A three-stage forklift mast has a middle stage whose left rail is an I section with roller tracks on both sides. This part is its web; 200 are needed a year. Datum: x from the truck's centre line, height from the rail's foot.

- A flange is welded along each long edge, over the full 2,063 mm. Rollers of 102.6 mm run between the flanges.
- The outer stage's web has its inner face at x = 265. The inner stage's web has its outer face at x = 179.
- An outboard roller sits 60 mm up, 18 mm behind the web's middle. An inboard one sits 2,003 mm up, 18 mm ahead of it. Each takes 34.7 mm with its shim, and stands out through a notch in the nearer flange, beside the web.
- Each roller is held by a stub screw with a 25 mm fitted shank and a 36 mm, 90-degree countersunk head, which must lie flush.
- Each roller presses with up to 14 kN, fore and aft.

The neighbours leave 265 - 179 = 86 mm, and two rollers with shims take 69.4. That leaves 16.6 mm, so the web is 16 mm thick with 0.3 mm of air at each roller.

It is sawn from 110 x 16 mm S355 flat bar, and its long edges are milled to 103 mm, as rolled edges are not true enough for the 0.4 mm that the rollers have between the flanges. The welds draw the flanges together, so the tracks are ground back to 103 mm apart on the finished rail. All four long edges have 6 mm bevels, so that the flanges can be welded right through from both sides in balanced seams. A one-sided weld would pull the long rail crooked.

The two roller seats are countersunk from opposite faces, each from the side away from its roller. The 5.5 mm countersink leaves 10.5 mm of straight bore, and 14,000 / (25 x 10.5) = 53 MPa on it is low for S355.

Welding and straightening would move the seats, so the web is welded with 20 mm pilot holes only. The seats are bored, reamed to 25 mm and countersunk on the finished rail, and the model shows them so.

The model, in CadQuery:

```python
"""Web of the left middle rail.

x runs rearward from the middle of its width, z up from its foot, and y inward
from its outer face, which lies 230 mm from the truck's centre line.
"""

import cadquery as cq

RAIL_DEEP = 135
RAIL_WALL = 16
RAIL_STAGGER = 18
MIDDLE = 1
RAIL_TRACK = RAIL_DEEP - 2 * RAIL_WALL
RAIL_Z = [(105, 2170), (115, 2178), (125, 2195)]
RAIL_LONG = [high - low for low, high in RAIL_Z]
WEB_BEVEL = 6
ROLLER_INSET = 60
ROLLER_HEAD = 36
PIN_D = 25

web = (
    cq.Workplane("XY")
    .box(RAIL_TRACK, RAIL_WALL, RAIL_LONG[MIDDLE], centered=(True, False, False))
    .edges("|Z")
    .chamfer(WEB_BEVEL)
)

# Lower roller seat, sunk from the inner face
web = (
    web.copyWorkplane(cq.Workplane("ZX", origin=(0, RAIL_WALL, 0)))
    .pushPoints([(ROLLER_INSET, RAIL_STAGGER)])
    .cskHole(PIN_D, ROLLER_HEAD, 90)
)

# Upper roller seat, sunk from the outer face
web = (
    web.copyWorkplane(cq.Workplane("XZ"))
    .pushPoints([(-RAIL_STAGGER, RAIL_LONG[MIDDLE] - ROLLER_INSET)])
    .cskHole(PIN_D, ROLLER_HEAD, 90)
)

result = web
```
